Behind the soft safety edge round the scrubber's nose we need a hard rail that takes the push once the edge is squeezed flat.

Datum: machine centreline, rear axle and floor. A guide line in plan runs forward 457 mm from the centreline to y = 980, then slopes to y = 1,078 on the centreline. Its side corners are rounded 170 and its tip 500. The edge's front stands 31 mm outside this line and must be able to give 45 mm before the rail is met.

Four upright plates, 6 mm thick, carry the rail: one each side at y = 778, and one halfway along each slope. Their flat seats lie 39 mm inside the line, 171 to 190 mm above the floor. The edge's own 34 mm tube runs just below, 51 mm inside the line and 154 high. The nose panel starts at 240.

The drive can push with 1.5 kN against a post at any point. 300 a year.

Edge travel puts the rail's outer face 14 mm inside the guide line, and the seats are at 39 mm. That leaves 25 mm, so I take square tube 25 × 25 × 2 in S235. Its flat back lies against the seats for welding, which a round tube would only touch along a line.

The longest span is about 445 mm, between the two front plates. With 1.5 kN in the middle and free ends, the moment is 167 N m. With its rounded corners the tube has a section modulus of about 1,190 mm³, which gives 140 MPa.

The tube's centre follows the guide line 26.5 mm inside it, so the bends come out at 143.5 mm at the corners and 473.5 mm at the tip. The tighter one is almost six times the tube's width, which it can take without folding. The centre height of 177.5 mm puts its top level with the seats, and its rounded lower corner just clears the round tube. The ends stop at y = 770, just past the side plates.

The part in CadQuery (millimetres):

```python
"""Bumper rail. x and y count from the machine's centreline and rear axle; z = 0 is the tube's centre, 177.5 above the floor."""

import math
import cadquery as cq

BUMPER_WAY = [(457, 722), (457, 980), (0, 1078)]
BUMPER_R = (170, 500)
NOSE_RAIL, NOSE_RAIL_AT, NOSE_RAIL_Y = (25, 25, 2), (26.5, 23.5), 770  # the rail's section, how far its centre lies within the guide line and above the centre of the edge's tube, the y of its ends


def box_section(size):
    width, height, wall = size
    inside = cq.Sketch().rect(width - 2 * wall, height - 2 * wall).vertices().fillet(wall).reset()
    return cq.Sketch().rect(width, height).vertices().fillet(2 * wall).reset().face(inside, mode="s")


def round_the_nose(inset, end):
    """Centre line of a bar that runs so far within the bumper's line, and ends at that y."""
    (side, _), (_, corner), (_, tip) = BUMPER_WAY
    slope = math.atan2(tip - corner, side)
    x, y = side - inset, tip - inset / math.cos(slope)
    corner_y = y - x * math.tan(slope)
    corner_r, tip_r = [radius - inset for radius in BUMPER_R]

    # from each corner to the ends of its arc
    corner_cut = corner_r * math.tan((math.pi / 2 - slope) / 2)
    tip_cut = tip_r * math.tan(slope)
    bend_x, bend_y = x - corner_cut * math.cos(slope), corner_y + corner_cut * math.sin(slope)
    nose_x, nose_y = tip_cut * math.cos(slope), y - tip_cut * math.sin(slope)

    return (
        cq.Workplane("XY")
        .moveTo(x, end)
        .lineTo(x, corner_y - corner_cut)
        .tangentArcPoint((bend_x, bend_y), relative=False)
        .lineTo(nose_x, nose_y)
        .tangentArcPoint((-nose_x, nose_y), relative=False)
        .lineTo(-bend_x, bend_y)
        .tangentArcPoint((-x, corner_y - corner_cut), relative=False)
        .lineTo(-x, end)
        .wire()
    )


section = box_section(NOSE_RAIL)
line = round_the_nose(NOSE_RAIL_AT[0], NOSE_RAIL_Y)

result = (
    cq.Workplane("XZ", origin=(BUMPER_WAY[0][0] - NOSE_RAIL_AT[0], NOSE_RAIL_Y, 0))
    .placeSketch(section)
    .sweep(line)
)
```
